- Fan wheel that draws dusty air, already filtered, through a small sweeping robot.
- Datum: the vertical axis and the chamber's floor, z = 0.
- Chamber: roof at z = 9.9; a spiral wall that comes within 23 mm of the axis. Air enters from below by a 20 mm eye and leaves sideways.
- Motor above, shaft down: 2 mm shaft ending at z = 2.0. From z = 2.5 to 6.5 it has four straight ridges, 2.15 mm over their tips. The motor's nose ends flush with the roof.
- Motor: 0.6 mN m at 9,000 rpm, clockwise seen from above.
- Wanted: 200 Pa with the inlet shut, and about 0.85 l/s in use.
- It must stay on the shaft for life, without a further fastener.
- 200,000 a year.

Pressure sets the diameter. At 42 mm and 9,000 rpm the tip runs at 19.8 m/s, and half ρu² is 235 Pa, enough to aim at 200 Pa. The wheel stays about 2 mm clear of the nearest wall.

Seven blades, 6.9 mm high and 1.2 mm thick, hang from a back plate towards the eye. They start near the eye's edge and sweep back by 48° against the rotation, which keeps the small motor's load down as the flow rises. Their free edges run 0.8 mm above the floor, and the plate 1 mm under the roof.

I mould it in acetal, because the hub stays stretched for life. Its 1.98 mm bore is pressed over the 2.15 mm ridges, which cut their own grooves and carry the torque. The hub reaches from just under the motor's nose almost to the shaft's end, so it grips the full length of the ridges.

All blades lie in one mould half. The gate is at the hub, so that the wheel fills evenly and runs in balance.

CAD program (CadQuery, mm):

```python
"""Impeller. Backward-curved blades hang from the back plate; z = 0 is their free edge."""

from math import cos, radians, sin, sqrt, tan
import cadquery as cq

BLEND = 0.7
DRAFT, RIB_DRAFT = 1, 0.6  # degrees
MOTOR_PRESS = 0.02  # of an acetal hub on a motor's plain shaft; the knurl stands above it
MOTOR_SHAFT_D = 2
IMPELLER_D = 42
IMPELLER_HUB_D = 5
IMPELLER_HUB_Z = 1.4
BLADES, BLADE_H, BLADE_T, BLADE_ROOT_R, BLADE_SWEEP = 7, 6.9, 1.2, 9, 48


def lean(height, taper=DRAFT):
    """How much a drafted feature narrows across, over that height."""
    return 2 * abs(height) * tan(radians(taper))


def spine_point(f):
    """A point on the blade's centre line, from its root (f = 0) to its tip (1)."""
    r, angle = BLADE_ROOT_R + f * (tip_r - BLADE_ROOT_R), radians(BLADE_SWEEP * f)
    return r * cos(angle), r * sin(angle)


tip_r, top = IMPELLER_D / 2 - BLADE_T / 2 - 0.1, BLADE_H + BLADE_T
blade = (
    cq.Workplane("XY", origin=(0, 0, BLADE_H))
    .moveTo(*spine_point(0))
    .threePointArc(spine_point(0.5), spine_point(1))
    .offset2D(BLADE_T / 2)
    .extrude(-BLADE_H, taper=RIB_DRAFT)
)

# back plate, hub and bore in one half section
hub_r = IMPELLER_HUB_D / 2
hub_top = top + 0.5
bore_r = (MOTOR_SHAFT_D - MOTOR_PRESS) / 2
mouth_r = bore_r + 0.25
lead_in = 0.25 / tan(radians(40))
root_r = hub_r - lean(BLEND) / 2
impeller = (
    cq.Workplane("XZ")
    .moveTo(bore_r, IMPELLER_HUB_Z + lead_in)
    .lineTo(mouth_r, IMPELLER_HUB_Z)
    .lineTo(hub_r - lean(BLADE_H - IMPELLER_HUB_Z) / 2, IMPELLER_HUB_Z)
    .lineTo(root_r, BLADE_H - BLEND)
    .threePointArc(
        (root_r + BLEND * (1 - sqrt(0.5)), BLADE_H - BLEND * (1 - sqrt(0.5))),
        (root_r + BLEND, BLADE_H),
    )
    .lineTo(IMPELLER_D / 2, BLADE_H)
    .lineTo(IMPELLER_D / 2, top)
    .lineTo(hub_r, top)
    .lineTo(hub_r - lean(hub_top - top) / 2, hub_top)
    .lineTo(mouth_r, hub_top)
    .lineTo(bore_r, hub_top - lead_in)
    .close()
    .revolve(360, (0, 0, 0), (0, 1, 0))
)
for i in range(BLADES):
    impeller = impeller.union(blade.rotate((0, 0, 0), (0, 0, 1), i * 360 / BLADES))

result = impeller
```
